A rolling TV stand tips backward when its screen is turned round, so it needs at least 14 kg low down, centred 50 mm or more ahead of the middle of its base. The weight hangs under a flat steel plate, 494 mm across and 50 mm above the floor, and must stay 20 mm clear of the floor. From the plate's centre, the front castors pivot 174 mm to each side and 157 mm forward, and each sweeps a 60 mm radius. Behind the centre, the room ends at 105 mm, where the rear castors sweep. The plate has M8 threads, 8 mm deep, at 140 mm to the front, left and right; a screw must not come out at its top. It is used indoors, and we build 3,000 stands a year.

Steel plate is dense and needs no tooling, so I cut this from 25 mm S235. That leaves 25 mm to the floor. The outline is a 235 mm radius arc with a straight back edge 35 mm behind the centre, about 466 mm wide. It weighs 14.4 kg, centred some 53 mm forward.

Two bays of 65 mm radius give the front castors 5 mm beyond their sweep. The outline's corners are rounded to 10 mm.

Nothing should hang below the underside, so the three 9 mm holes are countersunk to 22 mm. An M8 x 30 countersunk head then lies 2 mm deep, and the screw reaches 7 mm into the plate, 1 mm short of its top. Plasma cutting is accurate enough for a free edge; the holes are drilled in a jig, and the piece is powder coated.

The part in FreeCAD (millimetres):

```python
"""Ballast."""

from math import cos, radians, sin
import FreeCAD as App
import Part
from FreeCAD import Vector

BASE_D = 500
CASTOR_CIRCLE = 468
FRONT_CASTOR_ANGLE = 48  # to each side of the front
BALLAST_R, BALLAST_T = 235, 25
BALLAST_Y, BALLAST_BACK = 55, 35  # the middle of its round edge, and its straight edge, behind the base's centre
BALLAST_BAY_R = 65  # room for the front castors to swivel
BALLAST_CORNER_R = 10
BALLAST_SCREW_CIRCLE, BALLAST_SCREW_COUNT = 280, 3
BALLAST_SINK_D = 22  # the heads lie 2 deep, and the tips end inside the plate
SCREW_CLEAR_D = 9


def on_circle(diameter, angles, y=0):
    """Points on a circle about (0, y)."""
    return [Vector(diameter / 2 * cos(radians(a)), y + diameter / 2 * sin(radians(a)), 0) for a in angles]


FRONT = -90
FRONT_CASTORS = on_circle(CASTOR_CIRCLE, (FRONT - FRONT_CASTOR_ANGLE, FRONT + FRONT_CASTOR_ANGLE))
BALLAST_HOLES = on_circle(BALLAST_SCREW_CIRCLE, [-180 * k / (BALLAST_SCREW_COUNT - 1) for k in range(BALLAST_SCREW_COUNT)])

back = Part.makeBox(BASE_D, BASE_D, BALLAST_T, Vector(-BASE_D / 2, BALLAST_BACK, 0))
bays = [Part.makeCylinder(BALLAST_BAY_R, BALLAST_T, p) for p in FRONT_CASTORS]

ballast = Part.makeCylinder(BALLAST_R, BALLAST_T, Vector(0, BALLAST_Y, 0)).cut([back] + bays)
corners = [e for e in ballast.Edges if e.BoundBox.ZLength > BALLAST_T / 2]
ballast = ballast.makeFillet(BALLAST_CORNER_R, corners)

# the screws go in from below
screws = []
for p in BALLAST_HOLES:
    screws.append(Part.makeCylinder(SCREW_CLEAR_D / 2, BALLAST_T, p))
    screws.append(Part.makeCone(BALLAST_SINK_D / 2, 0, BALLAST_SINK_D / 2, p))  # 90 degrees
ballast = ballast.cut(screws)

result = ballast.removeSplitter()
Part.show(result)
```
